The lower half of a spraying drone's rear pod. It shields cables and the power box's surroundings from spray, and carries two radars. It lives in sun, pesticide and washing water. 2,000 a year.

From the middle of the rear frame member's underside (x forward, z up):
- M4 threads at x ±26.5, y ±94
- the upper cover meets it at z 22, where the pod is 356 mm wide in front and tapers to about 120 mm at the tail, x -120
- frame beams and hinge brackets fill the space outboard of y ±150; the brackets' lower faces lie 38.5 mm under a fold pin at x 54, z 21, and slope 7° down toward the nose
- the battery's rear face stands at x 86
- rear radar, 130 g: M3 threads 60 mm apart, centred at x -46, z -77
- height radar, 90 g: M3 threads 56 mm apart, at x 18, z -86; both bases slope 7.8° down toward the nose, with a cable in the middle

A light shell that stays in the sun all season: moulded ASA, which weathers better than ABS, with a 2.4 mm wall.

It is built from flat facets with 4 mm edges, and the floor slopes as the radars' bases do, so each sits flat on it. Each radar has two 4 mm screw holes and a 12 mm hole for its cable.

The floor hangs about 80 mm below the frame member. Long screws would flex the shell, so four tapered wells rise from the floor to the member, and short M4 screws clamp only the wall at their tops. The wells widen downward by about 1° a side, which frees them from the mould.

The sides are notched round beams and brackets. The notches' edges lean 3°, because the mould's halves shut on each other there. Inside corners have 1.2 mm coves. The rim stops 0.25 mm short of the seam, so the pod sheds most water but isn't sealed. What gets in runs to the floor's front edge, the lowest place, and leaves by two 8 mm drain holes at x 65, y ±45, just ahead of the height radar. The floor's other holes are covered by the radars that hang below it, and with those alone at least 6 mm of water would stay at the front edge.

The model, in build123d:

```python
"""Rear belly, in the drone's coordinates: the middle of the rear frame member's underside lies at (-411, 0, 434)."""

import math
from collections import defaultdict
from build123d import *

TRUSS_X, TRUSS_Z = -43, 522  # the truss is point-symmetric about this centre
BEAM_SLOPE = 12
HINGE_TILT = 7  # both hinge planes lean toward the nose
HINGE_S, HINGE_Y = 321, 200  # fold pins: along the beams from the centre, and across
BEAM_H = 65
CROSS_X, CROSS_Z = 368, 60  # cross members from the truss centre
CROSS_H = 56
PORT_X = 26.5
WELL_Y = 94
FORK_OUT = 38.5
FORK_X = (-54, 106)
POD_WALL, POD_R, SEAM_GAP = 2.4, 4, 0.25
FRONT_SEAM, REAR_SEAM = 640, 456
NOTCH_YS = {1: 143, -1: 145.5}  # inner faces of the notches, at the seam
CONE_X, CONE_Y, CONE_TOP = 269, 140, 724
SOCKET_AT = -355
SOCKET_DECK = 548
SOCKET_PLAN = (24, 76)
FRONT_RIM = [(426, 174, FRONT_SEAM), (438, 163, FRONT_SEAM), (487, 57, FRONT_SEAM)]
FRONT_SHOULDER = FRONT_RIM + [(487, 57, FRONT_SEAM + 2.5), (120, 175.5, 600), (400, 175.5, 600), (120, 174, FRONT_SEAM), (120, 172, 664),
                              (423, 172, 664), (434, 161, 665), (478, 55, 679), (325, 116, 694), (120, 120, 699)]
FRONT_HUMP = [(200, 128, 660), (400, 100, 660), (462, 44, 660), (200, 58, 738), (348, 56, 717), (462, 44, 685)]
FRONT_SCOOP = [(130, 196, 664), (366, 196, 664), (290, 126, 681), (130, 126, 681), (130, 104, 714), (300, 104, 714), (404, 196, 694), (130, 196, 694)]
FRONT_BELLY = FRONT_RIM + [(254, 174, FRONT_SEAM), (256, 171, 536), (408, 171, 556), (418, 160, 553), (414, 132, 540), (258, 138, 517),
                           (432, 52, 536), (258, 52, 510)]
FRONT_HOLLOW = [(0, 210, 590), (135, 210, 590), (200, 133, 590), (237, 57, 590), (0, 216, 760), (140, 216, 760), (208, 136, 760), (245, 58, 760)]
REAR_RIM = [(-527, 56, REAR_SEAM), (-488, 148, REAR_SEAM), (-470, 174, REAR_SEAM)]
REAR_SHOULDER = REAR_RIM + [(-250, 174, REAR_SEAM), (-526, 55, 475), (-486, 146, 477), (-463, 172, 506), (-266, 170, 546), (-298, 167, 566),
                            (-385, 164, 547), (-496, 58, 516)]
REAR_HUMP = [(-502, 56, 490), (-484, 100, 490), (-378, 130, 490), (-499, 52, 521), (-436, 55, 553), (-381, 56, 578)]
REAR_BELLY = REAR_RIM + [(-336, 174, REAR_SEAM), (-451, 171, 402), (-338, 171, 400), (-456, 140, 369), (-340, 140, 352),
                         (-478, 56, 364), (-340, 56, 345)]
COVE = 1.2  # inside corners of the stiff mouldings: half their usual wall
SHUT_LEAN = 3  # edges along which a mould's halves shut on each other lean so far from the pull
X, Y, Z = Vector(1, 0, 0), Vector(0, 1, 0), Vector(0, 0, 1)
ACROSS = Plane((0, 0, 0), x_dir=X, z_dir=-Y)  # sketch (x, z), heights toward -y
ENDWISE = Plane((0, 0, 0), x_dir=Y, z_dir=X)  # sketch (y, z), heights toward +x
CUT = Mode.SUBTRACT


def tan(angle):
    return math.tan(math.radians(angle))


def turned(x, y, angle):
    c, s = math.cos(math.radians(angle)), math.sin(math.radians(angle))
    return x * c - y * s, x * s + y * c


def outline(*corners):
    """A sketch through (x, y) corners; a third number rounds that corner."""
    face = Face(Wire.make_polygon([c[:2] for c in corners]))
    if face.normal_at().Z < 0:
        face = Face(Wire.make_polygon([c[:2] for c in corners[::-1]]))
    for corner in corners:
        if corner[2:] and corner[2]:
            face = face.fillet_2d(corner[2], [face.vertices().sort_by_distance(corner[:2])[0]])
    return face


def span(x0, x1, y0, y1, r=0):
    return outline((x0, y0, r), (x1, y0, r), (x1, y1, r), (x0, y1, r))


def oblong(length, width, r=0, x=0, y=0):
    return span(x - length / 2, x + length / 2, y - width / 2, y + width / 2, r)


def both_sides(*half):
    """Corners on +x, and their mirror images."""
    return [*half, *((-c[0], *c[1:]) for c in half[::-1])]


def pad(sketch, z0, z1, draft=0, on=Plane.XY, mode=Mode.ADD):
    """Extrudes from z0 to z1, narrowing by the draft as it leaves z0."""
    way = on.z_dir * math.copysign(1, z1 - z0)
    faces = [on.offset(z0) * f.face() for f in (sketch if isinstance(sketch, list) else [sketch])]
    return extrude([-f if draft and f.normal_at().dot(way) > 0 else f for f in faces], amount=abs(z1 - z0), dir=way, taper=draft, mode=mode)


def spin(*profile, at=(0, 0, 0), mode=Mode.ADD):
    """Revolves an (r, z) profile about an upright axis."""
    return revolve(Pos(at) * (ACROSS * outline(*profile)), Axis(at, Z), mode=mode)


def rod(start, way, d, length, d_end=None):
    plane = Plane(Vector(start), z_dir=Vector(way))
    return Solid.make_cylinder(d / 2, length, plane) if d_end is None else Solid.make_cone(d / 2, d_end / 2, length, plane)


def facets(corners, radius, sides=(1, -1), less=()):
    """The faceted body round the corners and their mirror images, less these hollows, grown by the radius that rounds its edges."""
    core = ConvexPolyhedron([(x, side * y, z) for x, y, z in corners for side in sides], mode=Mode.PRIVATE).solid()
    return (core.cut(*less).solid() if less else core).offset_3d([], radius, kind=Kind.ARC)


def inside_corners(piece):
    """The edges at which two faces meet in a notch."""
    meeting, corners = defaultdict(list), ShapeList()
    for face in piece.faces():
        for edge in face.edges():
            meeting[edge].append(face)
    for edge, faces in meeting.items():
        a, b = (face.normal_at(edge @ 0.5) for face in (faces[0], faces[-1]))
        if a.get_angle(b) > 20 and a.cross(b).dot(edge % 0.5) < 0:
            corners.append(edge)
    return corners


def beam_height(x, t=0):
    """Height at x of the line that runs t above the beam's middle."""
    return TRUSS_Z + (x - TRUSS_X) * tan(BEAM_SLOPE) + t / math.cos(math.radians(BEAM_SLOPE))


PIN_X, PIN_Z = turned(HINGE_S, 0, BEAM_SLOPE)


def pin_centre(end, side):
    return Vector(TRUSS_X + end * PIN_X, side * HINGE_Y, TRUSS_Z + end * PIN_Z)


def point(place, *at):
    return (place * Pos(*at)).position


def hinge_line(end, x, z):
    """Height at x of the plane that lies z above an end's hinge plane."""
    pin = pin_centre(end, 1)
    return pin.Z + z / math.cos(math.radians(HINGE_TILT)) - (x - pin.X) * tan(HINGE_TILT)


def wells(end):
    return [(TRUSS_X + end * CROSS_X + x, y) for x in (-PORT_X, PORT_X) for y in (-WELL_Y, WELL_Y)]


def cross_face(end, up):
    return TRUSS_Z + end * CROSS_Z + up * CROSS_H / 2


def flanks(end, away, *corners):
    """A side view's outline, on both sides from the notch outward. It narrows as it leaves the seam, upward (away = 1) or downward."""
    seam = FRONT_SEAM if end > 0 else REAR_SEAM
    middle = outline(*both_sides(*((NOTCH_YS[end] + h * tan(SHUT_LEAN), seam + away * h) for h in (-20, 200))))
    return Solid.extrude(ACROSS.offset(-210) * outline(*corners), Y * -420).cut(Solid.extrude(ENDWISE.offset(-700) * middle, X * 1400)).solids()


def level(z0, z1):
    return Solid.make_box(1400, 600, z1 - z0, Plane((-700, -300, z0)))


def pod_rim(end, up):
    """What is cut off the cover (up = 1) or the belly (-1): all beyond the seam, with notches round the hinge brackets."""
    seam = (FRONT_SEAM if end > 0 else REAR_SEAM) + up * SEAM_GAP
    beyond, clear = level(*sorted((seam, seam - up * 300))), up * (FORK_OUT + 2)
    nose, tail = pin_centre(end, 1).X + end * (FORK_X[1] + 7), pin_centre(end, 1).X - end * 130
    edge = [(nose, hinge_line(end, nose, clear)), (tail, hinge_line(end, tail, clear))]
    if (end, up) == (1, 1):  # the front cover's wells come down to the cross member, and its skirts to the brackets
        return beyond.cut(*(rod((x, y, cross_face(1, 1)), Z, 20, 40) for x, y in wells(1)), *flanks(end, -1, (nose - 18, edge[0][1] + 2), (nose - 2, seam + 1),
                (tail, seam + 1), (tail, hinge_line(end, 215, clear) - 2), (215, hinge_line(end, 215, clear))))
    if up > 0:  # the rear cover's wings follow the beams
        edge[1:] = [(-338, hinge_line(end, -338, clear) + 1.5), (tail, beam_height(tail, BEAM_H / 2 + 1.5))]
    mouth = seam - up * 10
    return beyond.fuse(*flanks(end, up, (nose + end * abs(edge[0][1] - mouth) * tan(SHUT_LEAN), mouth), *edge, (tail - end * 10, mouth)))


def front_crown(wall):
    """Shoulder and hump, less the hollow for the tank and the shelves that the antennas' cones stand on. Inside, all their edges are round."""
    scoops = lambda grow: [facets(FRONT_SCOOP, 2 + grow, [side]) for side in (1, -1)]
    if wall:
        r, hollow = POD_R - wall, facets(FRONT_HOLLOW, 5 + POD_R)
        shoulder = facets(FRONT_SHOULDER, r, less=[*scoops(POD_R - 0.2), hollow]).cut(*scoops(wall))
        return shoulder.fuse(facets(FRONT_HUMP, r, less=[hollow]))
    # grown too far and taken back, which leaves a cove at the hump's foot
    crown = facets(FRONT_SHOULDER, POD_R + COVE).fuse(facets(FRONT_HUMP, POD_R + COVE)).solid().offset_3d([], -COVE, kind=Kind.ARC)
    return crown.cut(*scoops(0), facets(FRONT_HOLLOW, 5))


def pod_body(end, up, wall):
    """The outside of a cover or belly before its rim is cut, or with a wall its inside."""
    r, face = POD_R - wall, cross_face(end, up)
    with BuildPart() as body:
        if (end, up) == (1, 1):
            add(front_crown(wall))
            for side in (1, -1):
                spin((0, 660), (29 - wall, 660), (16.5 - wall, CONE_TOP - wall, r), (0, CONE_TOP - wall), at=(CONE_X, side * CONE_Y, 0))
        else:
            for corners in {(1, -1): (FRONT_BELLY,), (-1, 1): (REAR_SHOULDER, REAR_HUMP), (-1, -1): (REAR_BELLY,)}[end, up]:
                add(facets(corners, r))
        if (end, up) == (-1, 1):
            add(facets([(-326, 145, 400), (-200, 145, 400), (-331, 149, 620), (-200, 149, 620)], 4 + wall), mode=CUT)  # battery bay
            add(facets([(-374, 54, SOCKET_DECK + 3), (-300, 54, SOCKET_DECK + 3), (-376, 58, 620), (-300, 58, 620)], 3 + wall), mode=CUT)
        add([rod((x, y, face + up * (POD_WALL - wall)), Z * up, 10.5 + 2 * wall, 130, 15 + 2 * wall) for x, y in wells(end)], mode=CUT)
    return body.part


def chin(end):
    """The belly's sloping floor, where the sensors hang: x along it, z up."""
    a, b = (FRONT_BELLY if end > 0 else REAR_BELLY)[-2:]
    return Pos(a[0], 0, a[2]) * Rot(0, -math.degrees(math.atan((b[2] - a[2]) / (b[0] - a[0]))), 0) * Pos(0, 0, -POD_R)


SENSORS = {"Front radar": (1, -20, 30), "Camera": (1, -52, 12), "Rear radar": (-1, 22, 30), "Height radar": (-1, 86, 28)}  # end, place along the chin, screws across
DRAIN_X, DRAIN_Y, DRAIN_D = 134, 45, 8  # drain holes at the floor's low front edge: place along the chin, and across


def socket_plan(grow, x=0):
    return oblong(SOCKET_PLAN[0] + 2 * grow, SOCKET_PLAN[1] + 2 * grow, 4 + grow, x)


end = -1
up = -1

with BuildPart() as shell:
    add(pod_body(end, up, 0))
    add(pod_body(end, up, POD_WALL), mode=CUT)
    add(rim := pod_rim(end, up), mode=CUT)
    fillet(inside_corners(shell.part).filter_by(lambda edge: rim.shell().distance_to(edge @ 0.5) > 0.01), COVE)
    holes = [rod((x, y, cross_face(end, up) - 4), Z, 4.5, 8) for x, y in wells(end)]
    if up < 0:
        holes += [rod(point(chin(end), x, y, 0) - Z * 4, Z, 12 if y == 0 else 4, 10) for e, x, across in SENSORS.values() if e == end
                  for y in (-across, 0, across)]
        holes += [rod(point(chin(end), DRAIN_X, y, 0) - Z * 4, Z, DRAIN_D, 10) for y in (-DRAIN_Y, DRAIN_Y)]
    elif end < 0:
        pad(socket_plan(1, SOCKET_AT), SOCKET_DECK - 4, SOCKET_DECK + 2, mode=CUT)
    add(holes, mode=CUT)

result = shell.part
```
